This is the antenna dish of a pocket toy rover, the feature that tells a child what the vehicle is for. It stands on a turning steel bracket. Datum: swivel axis at the bracket's underside, x the way the dish faces, y left, z up.

- Bracket: 0.91 mm soft steel, with a flat top at z 0.91. It is free for fixing from x -6 to 2.2 and out to y 11.9.
- A screw head, 4.2 mm across and 1.8 high, stands on the axis and must stay reachable.
- A mock feed arm, 4.4 wide, starts at x 2.9, y 6.9, and ends at about x 15, z 11. The dish should look toward it and slightly upward.
- Turning all round, it must stay within 27 mm of the axis.
- A child pulls it with 67 N and drops the toy from 0.91 m. It may bend but not come off or crack.
- Make 20,000 a year.

Soft DC01 sheet, 0.91 mm thick like the bracket, draws easily, dents without cracking and can be spot welded. Bowl and fixing tab are one pressing, so there is no joint at the neck, where a pull on the rim bends it most.

The bowl is 25.5 mm across and 2.2 deep, a shallow draw. It leans back 15°, toward the sky and over the feed arm. With the middle of its rim 6.9 mm behind and 6.9 beside the axis, its edge swings within 21.2 mm.

The tab leaves the bowl 10 mm wide and narrows to 7.4 and then to 4.4 at its end, where the arm begins. It passes the screw head, so the dish can be welded on first and the screw driven afterwards. It leaves room for one spot weld of 3.5 mm. In the tool the part lies aslant, so that bowl and tab both draw in one direction. The weld's hold at 67 N is to be tested.

The model, in CadQuery:

```python
"""Dish. A shallow bowl; its tab is spot welded on the bracket's plate, with its end at the root of the arm."""

from math import cos, radians, sin, sqrt
import cadquery as cq

SHEET_T = 0.91  # left soft: under abuse it bends and doesn't crack
PLATE_W = 7.4
HUMP_H = 4
HUMP_CORNER_R = 1
SLIT_W = 1
ARM_W = 4.4
ARM_Y = PLATE_W / 2 + SLIT_W + ARM_W / 2
DISH_D = 25.5
DISH_DEPTH = 2.2
DISH_LEAN = 15
DISH_X, DISH_Z = -6.9, 14.5  # the middle of the rim
NECK_W, NECK_X = 10, -2.2  # where the tab leaves the bowl and begins to narrow
TAB_W, TAB_END = 7.4, 2.2  # the lap for a spot weld of 3.5
BOWL_R = (DISH_D**2 / 4 + DISH_DEPTH**2) / (2 * DISH_DEPTH)
BOWL_X = DISH_X + (BOWL_R - DISH_DEPTH) * cos(radians(DISH_LEAN))
BOWL_Z = DISH_Z + (BOWL_R - DISH_DEPTH) * sin(radians(DISH_LEAN))
DISH_PLANE = cq.Plane(
    origin=(DISH_X, ARM_Y, DISH_Z),
    xDir=(0, 1, 0),
    normal=(cos(radians(DISH_LEAN)), 0, sin(radians(DISH_LEAN))),
)  # the rim

# the centre of the bend between bowl and tab, from the bowl's upright axis
BEND_Z = 3 * SHEET_T
BEND_X = sqrt((BOWL_R - SHEET_T) ** 2 - (BOWL_Z - BEND_Z) ** 2)


def dish_form(offset):
    """The room in front of the dish and over its tab, grown by offset: by nothing for the face, by the sheet for the back."""
    radius, level = BOWL_R + offset, 2 * SHEET_T - offset
    reach = radius / (BOWL_R - SHEET_T)
    bend_end = (BEND_X * reach, BOWL_Z + (BEND_Z - BOWL_Z) * reach)
    return (
        cq.Workplane("XZ", origin=(BOWL_X, ARM_Y, 0))
        .moveTo(0, level)
        .lineTo(BEND_X, level)
        .tangentArcPoint(bend_end, relative=False)
        .tangentArcPoint((0, BOWL_Z + radius), relative=False)
        .close()
        .revolve(360, (0, 0, 0), (0, 1, 0))
    )


side = [(DISH_X, NECK_W / 2), (NECK_X, NECK_W / 2), (0, TAB_W / 2), (TAB_END, ARM_W / 2)]
tab = (
    cq.Workplane("XY")
    .polyline([(x, ARM_Y - y) for x, y in side] + [(x, ARM_Y + y) for x, y in reversed(side)])
    .close()
    .extrude(HUMP_H)
    .edges("|Z and (not <X)")
    .fillet(HUMP_CORNER_R)
)
outline = cq.Workplane(DISH_PLANE).circle(DISH_D / 2).extrude(2 * DISH_DEPTH, both=True).union(tab)

result = dish_form(SHEET_T).cut(dish_form(0)).intersect(outline)
```
